- Converts a rack's stroke into the 90° turn of a robot's tool flap. 400 a year are needed.
- Datum: the pivot's axis, at the middle of the pinion's width.
- Rack: round, 18 mm across, module 2, 20° pressure angle. Its pitch line passes 20 mm from the axis. About 15 mm of its width is in contact where the pinion's tips reach.
- Shaft: 15 mm diameter. Its key is 5 mm wide and 16 mm long with round ends, and stands 9.5 mm from the axis.
- Housing: a slot 17 mm wide, with its roof 24 mm above the axis.
- Duty: one flip out and one back per moulding cycle, around the clock.
- Torque: 24 N m from the drive; 68 N m in a quick stop with full load.

A 20 mm pitch radius at module 2 gives 20 teeth, enough to hob without undercut. At 16 mm wide the pinion has 0.5 mm of play on each side of its slot, and its 22 mm tip radius clears the roof by 2 mm.

In a quick stop the rack pushes with 68 / 0.02 = 3.4 kN. If one tooth takes it all, the root sees about 3,400 / (15 x 2 x 0.32) = 350 MPa. That rules out plain soft steel, so I take 42CrMo4, hobbed and then hardened. The bore is ground afterwards to remove distortion. The teeth are thinned by 0.15 mm, and so are the rack's, which gives 0.3 mm of backlash so that the mesh cannot bind.

The keyway leaves nearly 8 mm of steel below the tooth roots. The key itself is the weak link: 9.1 kN on a flank of 2 x 11 mm is about 410 MPa. This happens only in a quick stop, but has to be tested.

The model, in FreeCAD:

```python
"""Wrist pinion."""

import math

import FreeCAD as App
import Part
from FreeCAD import Vector

LEAD_IN = 0.5
BEARING_6902_BORE = 15
MODULE = 2
PINION_TEETH = 20
PINION_W = 16
BACKLASH = 0.15
PINION_R = MODULE * PINION_TEETH / 2
SHAFT_KEY = 5


def drill(shape, seats, d, depth, lead_in=0):
    """Holes that go down from each seat."""
    for seat in seats:
        shape = shape.cut(Part.makeCylinder(d / 2, depth, seat - Vector(0, 0, depth)))
        if lead_in:
            shape = shape.cut(Part.makeCone(d / 2 - lead_in, d / 2 + lead_in, 2 * lead_in, seat - Vector(0, 0, 2 * lead_in)))
    return shape


def key_height(shaft, key):
    """How far a DIN 6885 key stands from the axis."""
    return shaft / 2 + key * 0.4


def keyway_height(shaft, key):
    return key_height(shaft, key) + 0.2


def line(start, end):
    return Part.LineSegment(start, end).toShape()


def arc(start, middle, end):
    return Part.Arc(start, middle, end).toShape()


def spline(points):
    curve = Part.BSplineCurve()
    curve.interpolate(points)
    return curve.toShape()


base, root, tip = PINION_R * math.cos(math.radians(20)), PINION_R - 1.25 * MODULE, PINION_R + MODULE
involute = lambda r: math.tan(math.acos(base / r)) - math.acos(base / r)
half = lambda r: (math.pi * MODULE / 2 - BACKLASH) / 2 / PINION_R + involute(PINION_R) - involute(max(r, base))
radii = [base + (tip - base) * k / 4 for k in range(5)]

edges = []
for k in range(PINION_TEETH):
    middle = (k + 0.5) * 2 * math.pi / PINION_TEETH
    at = lambda r, turn: Vector(r * math.cos(middle + turn), r * math.sin(middle + turn), -PINION_W / 2)
    rising = [at(r, -half(r)) for r in radii]
    falling = [at(r, half(r)) for r in reversed(radii)]
    edges += [
        line(at(root, -half(root)), rising[0]),
        spline(rising),
        arc(rising[-1], at(tip, 0), falling[0]),
        spline(falling),
        line(falling[-1], at(root, half(root))),
        arc(at(root, half(root)), at(root, math.pi / PINION_TEETH), at(root, 2 * math.pi / PINION_TEETH - half(root))),
    ]

pinion = Part.Face(Part.Wire(edges)).extrude(Vector(0, 0, PINION_W))
pinion = drill(pinion, [Vector(0, 0, PINION_W / 2)], BEARING_6902_BORE, PINION_W, LEAD_IN)
keyway = Part.makeBox(keyway_height(BEARING_6902_BORE, SHAFT_KEY), SHAFT_KEY, PINION_W, Vector(0, -SHAFT_KEY / 2, -PINION_W / 2))
pinion = pinion.cut(keyway)

result = pinion
Part.show(result)
```
